- Closes one end of a servomotor's rotor core and gives metal to remove when the rotor is balanced.
- Seat: steel shaft, 32.04 mm in diameter. At the front, 3 mm are free between the shaft's collar and the core, and a relief takes the 2 mm of the seat next to the collar.
- The core carries a ring of strong magnets, from 24 to 27.25 mm from the axis, whose ends the part faces.
- Around it is the stator's resin, with a 56 mm bore that it must never touch.
- 2,000 rpm, up to about 120 °C; it must stay tight on the shaft.
- 20,000 a year, two to a motor.

A steel plate against the magnets' ends would short part of their flux, so the material has to be non-magnetic. It should also be dense, so that small drillings correct much imbalance. Brass C360 is both, and it turns and drills cleanly.

The part is a plain ring, turned from tube: 52 mm outside and 3 mm thick, with 0.3 mm chamfers. The outside covers at most the inner 2 mm of the magnets' ends and stays 2 mm clear of the resin all round.

Brass grows more than steel. The bore is therefore 31.97 mm, which gives 0.07 mm of interference when cold. Over 100 K the fit loses about 32 x 0.0000085 x 100 = 0.03 mm, and 0.04 mm remains. At the front less than 1 mm of the plate's width grips, because of the relief, but collar and core also hold it endwise there.

CAD program (build123d, mm):

```python
"""Balance plate. Closes the stack; the holes that balancing drills into it differ from rotor to rotor and are left out"""

from build123d import *

CORE_BORE = 32
PLATE_D, PLATE_T, PLATE_BORE = 52, 3, CORE_BORE - 0.03  # brass grows more than steel, so its fit is tighter


def ring(bore, outside, width):
    with BuildPart() as part:
        with BuildSketch():
            Circle(outside / 2)
            Circle(bore / 2, mode=Mode.SUBTRACT)
        extrude(amount=width)
    return part.part


with BuildPart() as plate:
    add(ring(PLATE_BORE, PLATE_D, PLATE_T))
    chamfer(plate.edges().filter_by(GeomType.CIRCLE), 0.3)

result = plate.part
```
